- One of two upright ribs that carry a lift ram's push from a head plate into the fork carriage's heel plate.
- Datum: heel plate's front face, truck's middle line, floor with the forks lowered.
- Ram axis: on the middle line, 29 ahead of the face. Push up to 14.3 kN, shared by both ribs.
- Head plate: underside at 295.
- Heel plate: 15 thick, from 56 to 324 high here.
- Cylinder: 55 across, on the ram axis.
- Guide blocks: inner sides 86 from the middle line.
- Frame wall: 58 ahead of the face; the carriage slides past it.
- 600 a year, indoors.

Each rib takes 7.15 kN at a lever of 29, a moment of 0.21 kN m at the heel plate. A 12 mm S355 plate welded over a height of 225 sees only about 2 MPa from it, so the long weld matters more than the thickness.

The rib stands 66 to 78 from the middle line. That leaves 38 to the cylinder and 8 to the guide block.

Its top is 54 deep, which puts the ram axis near the middle of the head plate's seat and keeps 4 from the frame wall. Below, the front edge slopes back to a depth of 15, because the moment has by then passed into the heel plate. A radius of 40 softens the knee. The flat profile is laser-cut, with no bends or holes.

The model, in build123d:

```python
"""Ram rib. x = 0 is the middle of its thickness, 72 from the truck's middle line.
y runs backward, with the heel plate's front face at y = 101; z is up from the floor, forks lowered."""

import math
from build123d import *

REAR_Y = 28
REAR_T = 15
BACK_Y = REAR_Y + REAR_T
SEAT = (30, 20)
GUIDE_H = 40
BLOCK_SEAT = (54, 90, 2)
HEEL_Y = BACK_Y + SEAT[1] + GUIDE_H - BLOCK_SEAT[2]
CARRIAGE_FRONT = BACK_Y + 4
RAM_RIB_T = 12
RAM_HEAD_Z = 295


def sin(a):
    return math.sin(math.radians(a))


def tan(a):
    return math.tan(math.radians(a))


def outline(*corners):
    """A face through corners (x, y) or (x, y, radius)."""
    points, runs, edges = [Vector(*c[:2]) for c in corners], [], []
    for k, (p, c) in enumerate(zip(points, corners)):
        a, b = (points[k - 1] - p).normalized(), (points[(k + 1) % len(points)] - p).normalized()
        r, half = c[2] if len(c) > 2 else 0, a.get_angle(b) / 2
        runs.append((p + a * (r / tan(half)), p + (a + b).normalized() * (r / sin(half) - r), p + b * (r / tan(half))) if r else (p,))
    for run, following in zip(runs, runs[1:] + runs[:1]):
        edges += [Edge.make_three_point_arc(*run)] if len(run) == 3 else []
        edges += [Edge.make_line(run[-1], following[0])] if (following[0] - run[-1]).length > 1e-6 else []
    face = Face(Wire(edges))
    return face if face.normal_at().Z > 0 else -face


with BuildPart() as rib:
    with BuildSketch(Plane.YZ):
        add(outline((HEEL_Y - 15, 70), (HEEL_Y, 70), (HEEL_Y, RAM_HEAD_Z), (CARRIAGE_FRONT, RAM_HEAD_Z), (CARRIAGE_FRONT, RAM_HEAD_Z - 90, 40)))
    extrude(amount=RAM_RIB_T / 2, both=True)

result = rib.part
```
